When a small machine slide nears its home stop, this part passes its last movement through an 8 mm aluminium plate to a switch on the other side. The hole is 2.5 mm wide, with a 3.6 mm counterbore, 5 mm deep from the switch's side. The switch's sprung plunger reaches 3.4 mm into that counterbore at rest. It opens after 0.8 mm, give or take 0.3, and can travel 3.3 mm. The slide's face at the hole is still 0.7 to 0.9 mm off the plate when the slide stops, and the switch must have opened at least 1 mm earlier. No adjustment is wanted, and the part must not drop out toward the slide. Some grease and fine chips get there. Each product has two, so 4,000 are used a year.

The plunger's spring can return the pin, so a plain headed pin is enough. I mould it in acetal, which slides dry in the anodised hole.

The head is 1.6 mm thick. That fills the counterbore from its floor to the resting plunger (5 - 3.4 mm), so no movement is lost and nothing needs setting. The shank stands 3.3 mm out of the plate. The switch opens with 2.5 mm still out, which is 1.6 to 1.8 mm before the stop, or 1.3 mm with the switch at its latest. At the stop the pin has moved 2.6 mm at most, inside the plunger's 3.3 mm.

Shank and head are 2.3 and 3.4 mm, each with 0.2 mm of play so that dirt doesn't jam them. The head has a flat 1.2 mm from the axis. The gate sits there, and its vestige stays clear of the bore. The tip has a 0.3 mm chamfer to enter the hole.

The model, in build123d:

```python
"""Switch pin."""

from build123d import *

LEAD_IN = 0.3
PLATE_T = 8
SWITCH_SUNK = 0.1
PLUNGER_OUT = 3.5
PIN_D = 2.5
PIN_PLAY = 0.2
PIN_OUT = 3.3
PIN_BORE, PIN_BORE_DEEP = 3.6, 5
GATE_FLAT = 1.2  # from the pin's axis to a flat on its head, which keeps the gate's vestige off the bore
COLLAR_T = PIN_BORE_DEEP - PLUNGER_OUT + SWITCH_SUNK
UP = (Align.CENTER, Align.CENTER, Align.MIN)
DOWN = (Align.CENTER, Align.CENTER, Align.MAX)

with BuildPart() as pin:
    with Locations((0, 0, -PIN_BORE_DEEP)):
        Cylinder((PIN_D - PIN_PLAY) / 2, PLATE_T - PIN_BORE_DEEP + PIN_OUT, align=DOWN)
        Cylinder((PIN_BORE - PIN_PLAY) / 2, COLLAR_T, align=UP)
    split(bisect_by=Plane((0, GATE_FLAT, 0), z_dir=(0, 1, 0)), keep=Keep.BOTTOM)
    chamfer(pin.edges().group_by(Axis.Z)[0], LEAD_IN)

result = pin.part
```
